Three of these toothed wheels sit side by side on a shaft and move the cotton wick of a lantern up and down.

- Shaft: 2.0 mm wire, turned by fingers. The wheels must turn with it and never slip.
- Wick: 1.6 mm thick, in a tube of 2.0 mm inside gap. Its middle plane is 5.0 mm from the shaft's axis. The teeth should bite about half its thickness without cutting it.
- The wheels reach in through slots in the tube, 2.0 mm wide and 10 mm long, at 4 mm pitch.
- Below the shaft is a round pocket of 22 mm bore, centred on the wick. Its mouth is 1.1 mm below the axis.
- A sixth of a turn should move the wick about 5 mm.
- Load: the drag of the wick, a few newtons across all three.
- Kerosene, warmth and soot.
- 150,000 a year.

At 150,000 a year this should be one press stroke, so it is a flat blank from a compound die. I choose brass C260: it blanks cleanly and doesn't rust in the burner.

The tip radius is 5.0 mm. That reaches the wick's middle plane, a bite of 0.8 mm, and a sixth of a turn moves the wick 5 × π/3 = 5.2 mm. Twelve teeth, about 1.2 mm deep, are rounded to 0.3 mm, which spares both the cotton and the die's corners.

The wheel is 1.21 mm thick and runs in the 2.0 mm slot with 0.4 mm on each side.

A round bore alone could slip. The 2.05 mm bore therefore has two small keyways, 2.7 mm across. After the wheels are on, the shaft is squeezed beside them and spreads into the keyways, which locks them without solder or screws.

The part in FreeCAD (millimetres):

```python
"""Star wheel."""

from math import cos, radians, sin

import FreeCAD as App
import Part
from FreeCAD import Vector


def polar(r, angle):
    return Vector(r * cos(radians(angle)), r * sin(radians(angle)), 0)


SHAFT_D = 2
WHEEL_T = 1.21
WHEEL_R = 5
WHEEL_ROOT = 3.7
TEETH = 12
TOOTH_R = 0.3
WHEEL_BORE = SHAFT_D + 0.05
KEYWAYS = (1, 2.7)
STAR = [polar(WHEEL_ROOT if k % 2 else WHEEL_R + 0.35, k * 180 / TEETH) for k in range(2 * TEETH)]

wheel = Part.Face(Part.makePolygon(STAR + STAR[:1])).extrude(Vector(0, 0, WHEEL_T))
upright = [e for e in wheel.Edges if e.BoundBox.ZLength > WHEEL_T / 2]
wheel = wheel.makeFillet(TOOTH_R, upright)

bore = Part.makeCylinder(WHEEL_BORE / 2, WHEEL_T)
# The straight sides of the keyways lie inside the bore, only the round ends cut
key_x = (KEYWAYS[1] - KEYWAYS[0]) / 2
keyways = [Part.makeCylinder(KEYWAYS[0] / 2, WHEEL_T, Vector(x, 0, 0)) for x in (-key_x, key_x)]

result = wheel.cut(bore.multiFuse(keyways))
Part.show(result)
```
